A drone's camera turns inside a 48 mm ball, and this part is the ball's left side, beyond a plane 7.75 mm left of its centre, where it meets the rest. A fixed blade, 1.5 mm thick and 14 mm wide, enters from behind in that same plane and holds the pitch motor, while the ball turns round it so that the camera looks up to 95° down and 60° up; in front, a lens cover takes over 17 mm ahead of the centre, with a round lip 31 mm across that reaches 2 mm back into the ball. The motor gives only 0.006 N m, so mass matters; the weather is dry and the yearly need is 100.

With so weak a motor the part should be a bare skin. I print it in PA12 with a 0.9 mm wall, and it weighs about 2 g. Powder printing also leaves no support marks in the slot.

The blade stays still while the ball turns, so the edge needs a long slot. It covers the 155° of travel and 23° more at each end. Half the blade's width, 7 mm at the wall's inner radius of about 21.5 mm there, takes up 19° of that, which leaves 4° of clearance. Across its thickness the blade has 0.7 mm of air on this side, so the edge is cut back 1.45 mm from the joint plane.

What remains of the edge, above and below the lens opening, is glued to the other side.

At the front the wall ends flat, 17 mm ahead of the centre. A thickened rim there, 2 mm deep, surrounds the lens cover's lip with 0.1 mm for glue.

CAD program (CadQuery, mm):

```python
"""Left ball half. The halves meet in the plane of the roll arm, which passes through a slot in their back."""

import math
import cadquery as cq

GLUE = 0.1
WALL = 0.9  # printed shells
BALL_R = 24
CAP_AT = 17
BLADE_X = 7
BRACKET_T = 1.5

SPLIT_X, LIP_D = BLADE_X + BRACKET_T / 2, 31
PITCH_RANGE = (-60, 95)  # positive looks down

margin = 23
sector = [(40 * math.cos(math.radians(a)), 40 * math.sin(math.radians(a))) for a in (-PITCH_RANGE[1] - margin, -40, 20, -PITCH_RANGE[0] + margin)]

inner_r = BALL_R - WALL
lip_r = LIP_D / 2 + GLUE
lip_y = 2 - CAP_AT

half = (
    cq.Workplane("XY")
    .moveTo(lip_r, -CAP_AT)
    .lineTo(math.sqrt(BALL_R**2 - CAP_AT**2), -CAP_AT)
    .threePointArc((BALL_R, 0), (0, BALL_R))
    .lineTo(0, inner_r)
    .threePointArc((inner_r, 0), (math.sqrt(inner_r**2 - lip_y**2), lip_y))
    .lineTo(lip_r, lip_y)
    .close()
    .revolve(360, (0, 0, 0), (0, 1, 0))
)

split_plane = cq.Workplane("YZ", origin=(SPLIT_X, 0, 0))
half = half.intersect(split_plane.rect(3 * BALL_R, 3 * BALL_R).extrude(BALL_R))

slot = (
    cq.Workplane("YZ", origin=(SPLIT_X, 0, 0))
    .polyline([(0, 0), *sector])
    .close()
    .extrude(BRACKET_T / 2 + 0.7, both=True)
)

result = half.cut(slot)
```
